A toy robot's two legs swing freely at the hips. This part joins them, so that one goes back as the other goes forward.

It turns on a fixed round post that points forward, midway between the legs and level with the hip axis. The post is 7.5 mm across at its tip, 15.5 mm ahead of the hip axis, and thickens backward by 0.6 degrees a side.

Each thigh has a slot, open to the front and 5.3 mm high, centred 11 mm ahead of the hip axis and level with it; its floor is 8.2 mm ahead. The slots reach from 24.5 to 33 mm either side of the post. The legs swing 10 degrees each way, so the slots rise and fall by 1.9 mm and tilt.

Near the post there is room from 7.3 to 15.5 mm ahead of the hip axis. From 5.7 to 17.9 mm either side of the post, it is from 6 to 12.8 mm ahead, and 5 mm above and below the post's centre.

A stalled foot motor puts up to 50 N on each end. It works against ABS. One per robot, 150,000 a year.

The ends slide and tilt in their slots at every step. Acetal does that well against ABS, and the part moulds in one piece.

Each end is a 5 mm ball, 26.5 mm from the post, so it can tilt in the 5.3 mm slot without binding. For 1.9 mm of rise the rocker turns only 4 degrees.

The arms are 3 mm thick and taper from 9 mm deep at the hub to 3.6 mm at the balls. With 50 N at a ball the bending stress stays near 36 MPa along most of the arm, about half of what acetal yields at, so no depth is wasted where the room is low.

The hub is 7 mm long and 10.2 mm across. Its bore tapers by 0.6 degrees like the post, with about 0.23 mm of play along its whole length. The mould parts through the middle of the balls, and a core pin forms the bore.

The part in OpenSCAD (millimetres):

```openscad
// Hip rocker. The origin is the hub's centre, on the post's axis and 11 mm ahead of the hip axis.
// X runs along the arms and Z points forward, so the bore's wide end is at the back.

$fn = 96;

DRAFT = 0.7;
PLAY = 0.25;  // on the diameter of a moulded pivot
LONG_SCREW = [2.6, 10, 4.9, 2.15];
WELL_WALL = 1.0;
ROCKER_END = 26.5;
ROCKER_T = 3;
ROCKER_DEEP = [9, 3.6];
ROCKER_BALL = 5;
ROCKER_HUB = [10.2, 7];
eps = 0.01;

hub = ROCKER_HUB[0];
long = ROCKER_HUB[1];
root = ROCKER_DEEP[0];
tip = ROCKER_DEEP[1];
post = LONG_SCREW[2] + 0.6 + 2 * WELL_WALL;

// A drafted pin: d at its tip, h above its root.
module pin(d, h, draft = DRAFT) {
    cylinder(h = h, r1 = d / 2 + h * tan(draft), r2 = d / 2);
}

// A hole with a lead-in chamfer at its mouth.
module bore(d, mouth, floor, lead = 0.3, draft = 0) {
    wide = d / 2 + (floor - mouth) * tan(draft);
    rotate_extrude()
        polygon([
            [0, mouth - lead],
            [wide + lead, mouth - lead],
            [wide + lead, mouth],
            [wide, mouth + lead],
            [d / 2, floor],
            [d / 2, floor + eps],
            [0, floor + eps]
        ]);
}

// Both arms, deepest at the hub.
module arms() {
    linear_extrude(height = ROCKER_T, center = true)
        polygon([
            [0, root / 2],
            [ROCKER_END - 2, tip / 2],
            [ROCKER_END, tip / 2],
            [ROCKER_END, -tip / 2],
            [ROCKER_END - 2, -tip / 2],
            [0, -root / 2],
            [-ROCKER_END + 2, -tip / 2],
            [-ROCKER_END, -tip / 2],
            [-ROCKER_END, tip / 2],
            [-ROCKER_END + 2, tip / 2]
        ]);
}

module rocker() {
    difference() {
        union() {
            pin(hub, long / 2);
            mirror([0, 0, 1]) pin(hub, long / 2);
            arms();
            for (x = [ROCKER_END, -ROCKER_END])
                translate([x, 0, 0]) sphere(d = ROCKER_BALL);
        }
        bore(post + PLAY, -long / 2, long / 2, draft = 0.6);
    }
}

rocker();
```
